Six valves on a robot hand need a block that takes air in and sends it to six hoses. Datum: centreline, underside, and the front rail screw; x runs backward, in mm.
- A flat plate closes the underside. It has M3 threads at x −7, ±15.5; 2 mm dowels at x −7 and 75.
- Valves plug into holes through the plate at y ±4, ±12, ±20: outlets at x 59, inlets at x 65.
- Clamp screws, M3, at x 69, ±28.
- Side rails, 4 thick and 13 high, stand against faces at ±20, with lower edges 4 up. M5 screws at x 0 and 12.5, 10.5 up.
- Six M5 hose fittings with 8 mm seals, and one M5 supply elbow, on top.
- Circuit board, underside 8 up, centred at x 65; M2 holes at ±12.5 along and ±16 across.
- Room: x −14 to 94.
- 4.1 bar, no leaks between lines. See-through. Five a year.

Air lines with bends are hard to drill and easy to mill as open channels, so the lines are cut 1.5 mm deep into the underside and the plate closes them. Polycarbonate is clear and can be solvent-bonded to a plate of the same plastic.

The front is a 17 mm high block for the hose fittings and rail screws. Behind it a 4 mm shelf leaves height for the board, with 2.5 mm of plastic over the channels. Six fittings in one row at a 10 mm pitch would need 58 mm, and the block is 40 mm wide. They stand in two staggered rows, with 2 mm between seals. Each row is set 6.3 mm behind a rail screw, so the 6 mm insert holes miss the M5 threads.

The supply port and the board's inserts sit in bosses 4 mm high, which keeps their insert holes above the channels.

The part in build123d (millimetres):

```python
"""Wrist block. Here x runs forward: the front rail screw is at x = -78, the centreline at y = -12.5, and the underside, which is the palm side, at z = -17."""

from build123d import *

DEPTH = 17
PASSAGE = 2.5
M5 = (5, 0.8, 4.2, 11.3, 12.6)
M3_CLEAR = 3.4
M3_HEAD_BORE = 6
M3_HEAD_DEEP = 4
INSERT_D = 4
BOARD_INSERT_D = 3
PORT_INSERT_D = 6
PORT_DEEP = 4.5
CORNER_R = 3.3
WRIST_Y, BLOCK_W, BLOCK_FRONT, BLOCK_BACK = -12.5, 40, -66, -108
BLOCK_SCREWS = [(-71, WRIST_Y + side * 15.5) for side in (-1, 1)]
RAIL_T = 4
RAIL_H = 13
RAIL_SCREWS_X = (-78, -90.5)
WRIST_Z = -RAIL_H / 2
OUTLETS = [(-84.3 if k % 2 else -96.8, -28 + 5 * k) for k in range(6)]
RISER = 2
CHANNEL_W, CHANNEL_DEEP, FAN_X = 2.381, 1.5, (-106, -120)
BLOCK_DOWELS = [(-71, WRIST_Y), (-153, WRIST_Y)]
BLOCK_DOWEL = 2
BLOCK_DOWEL_DEEP = 4.5
SHELF_Z, SHELF_BACK = -RAIL_H, -159
VALVE_PITCH = 8
VALVE_FRONT = -134
VALVES_Y = [WRIST_Y + VALVE_PITCH * (k - 2.5) for k in range(6)]
OUT_X, IN_X = VALVE_FRONT - 3, VALVE_FRONT - 9
CLAMP_X = IN_X - 4
CLAMP_SPAN = 56
CLAMP_SCREWS = [(CLAMP_X, WRIST_Y + side * CLAMP_SPAN / 2) for side in (-1, 1)]
SUPPLY, BOSS_D, BOSS_Z = (IN_X + 7, 19), 11, -9
BOARD_BOSS_D, BOARD_SEAT_DEEP = 6.4, 4  # the valve board stands on bosses, so that its inserts stay clear of the channels
VALVE_BOARD_HOLES = (25, 32)
VALVE_BOARD_AT = Pos(-143, WRIST_Y, BOSS_Z)
UP, DOWN = (Align.CENTER, Align.CENTER, Align.MIN), (Align.CENTER, Align.CENTER, Align.MAX)
FLIP = Rot(180, 0, 0)


def spot(frame, x, y=0, z=0):
    return (frame * Pos(x, y, z)).position


def plan(frame, x, y=0, z=0):
    return tuple(spot(frame, x, y, z))[:2]


def corners(size):
    return [(a * size[0] / 2, b * size[1] / 2) for a in (-1, 1) for b in (-1, 1)]


RAIL_HOLES = {side: [Pos(x, WRIST_Y + side * BLOCK_W / 2, WRIST_Z) * Rot(-90 * side, 0, 0) for x in RAIL_SCREWS_X] for side in (1, -1)}
VALVE_BOARD_SCREWS = [plan(VALVE_BOARD_AT, *hole) for hole in corners(VALVE_BOARD_HOLES)]
CHANNELS = [[(x, y), (FAN_X[0], y), (FAN_X[1], valve), (OUT_X, valve)] for (x, y), valve in zip(OUTLETS, VALVES_Y)]
CHANNELS += [[(IN_X, VALVES_Y[0]), (IN_X, SUPPLY[1] + IN_X - SUPPLY[0]), SUPPLY]]  # the supply gallery
FOREARM_OUT, FOREARM_IN = WRIST_Y - BLOCK_W / 2 - RAIL_T, WRIST_Y + BLOCK_W / 2 + RAIL_T
FOREARM_EDGE = [(-127, FOREARM_IN, CORNER_R), (-130, 25.5, 5), (-146, 25.5, 5), (SHELF_BACK, FOREARM_IN, 3), (SHELF_BACK, FOREARM_OUT, 2),
                (-152, -46.5, 3), (-143, -46.5, 3), (-136, FOREARM_OUT, CORNER_R)]
BLOCK_EDGE = [(BLOCK_FRONT, WRIST_Y - BLOCK_W / 2, 2), (BLOCK_FRONT, WRIST_Y + BLOCK_W / 2, 2)]
MANIFOLD_EDGE = [*BLOCK_EDGE, (-104, WRIST_Y + BLOCK_W / 2, CORNER_R), (-110, FOREARM_IN, 3), *FOREARM_EDGE, (-110, FOREARM_OUT, 3), (-104, WRIST_Y - BLOCK_W / 2, CORNER_R)]


def outline(points):
    """A polygon with rounded corners."""
    area = sum(a[0] * b[1] - a[1] * b[0] for a, b in zip(points, points[1:] + points[:1]))
    with BuildSketch(mode=Mode.PRIVATE) as sketch:
        Polygon(*[p[:2] for p in (points if area > 0 else points[::-1])], align=None)
        for x, y, radius in (p for p in points if len(p) > 2 and p[2]):
            fillet(sketch.vertices().sort_by_distance((x, y, 0))[0], radius)
    return sketch.sketch


def drill(d, deep):
    Cylinder(d / 2, deep, align=DOWN, mode=Mode.SUBTRACT)


def drill_blind(d, deep):
    drill(d, deep)
    with Locations((0, 0, -deep)):
        Cone(0, d / 2, 0.3 * d, align=DOWN, mode=Mode.SUBTRACT)


def tap(thread):
    major, _, core, thread_deep, deep = thread
    drill(major, thread_deep)
    drill(core, deep)


def grooves(paths, deep, wide=CHANNEL_W):
    """In the palm side, each along its points."""
    with BuildSketch(Plane.XY.offset(-DEPTH), mode=Mode.PRIVATE) as slots:
        for path in paths:
            for a, b in zip(path, path[1:]):
                SlotCenterPoint((Vector(a) + Vector(b)) / 2, b, wide)
    extrude(slots.sketch, deep, mode=Mode.SUBTRACT)


with BuildPart() as block:
    extrude(outline(MANIFOLD_EDGE), -DEPTH)
    with BuildSketch():  # the shelf that carries the valves
        with Locations((BLOCK_BACK, WRIST_Y)):
            Rectangle(2 * BLOCK_W, 3 * BLOCK_W, align=(Align.MAX, Align.CENTER))
        with Locations(*((BLOCK_BACK, WRIST_Y + side * (BLOCK_W / 2 + RAIL_T)) for side in (1, -1))):
            Rectangle(BLOCK_W, 2 * RAIL_T)
    extrude(amount=SHELF_Z, mode=Mode.SUBTRACT)
    with Locations((*SUPPLY, SHELF_Z)):
        Cylinder(BOSS_D / 2, BOSS_Z - SHELF_Z, align=UP)
    with Locations(*((x, y, BOSS_Z) for x, y in VALVE_BOARD_SCREWS)):
        Cylinder(BOARD_BOSS_D / 2, BOSS_Z - SHELF_Z, align=DOWN)
        drill(BOARD_INSERT_D, BOARD_SEAT_DEEP)
    grooves(CHANNELS, CHANNEL_DEEP)  # air channels, which the palm plate closes
    with Locations(*(Pos(x, y, -DEPTH) * FLIP for x, y in BLOCK_DOWELS)):
        drill(BLOCK_DOWEL, BLOCK_DOWEL_DEEP)
        drill_blind(BLOCK_DOWEL - 0.2, BLOCK_DOWEL_DEEP + 0.6)
    with Locations(*OUTLETS):
        drill(PORT_INSERT_D, PORT_DEEP)
        drill(RISER, DEPTH)
    with Locations((*SUPPLY, BOSS_Z)):
        drill(PORT_INSERT_D, PORT_DEEP)
        drill(PASSAGE, DEPTH + BOSS_Z)
    with Locations(*BLOCK_SCREWS):
        drill(M3_CLEAR, DEPTH)
        drill(M3_HEAD_BORE, M3_HEAD_DEEP)
    with Locations(*((x, y, SHELF_Z) for x, y in CLAMP_SCREWS)):
        drill(INSERT_D, DEPTH + SHELF_Z)
    with Locations(*RAIL_HOLES[1], *RAIL_HOLES[-1]):
        tap(M5)

result = block.part
```
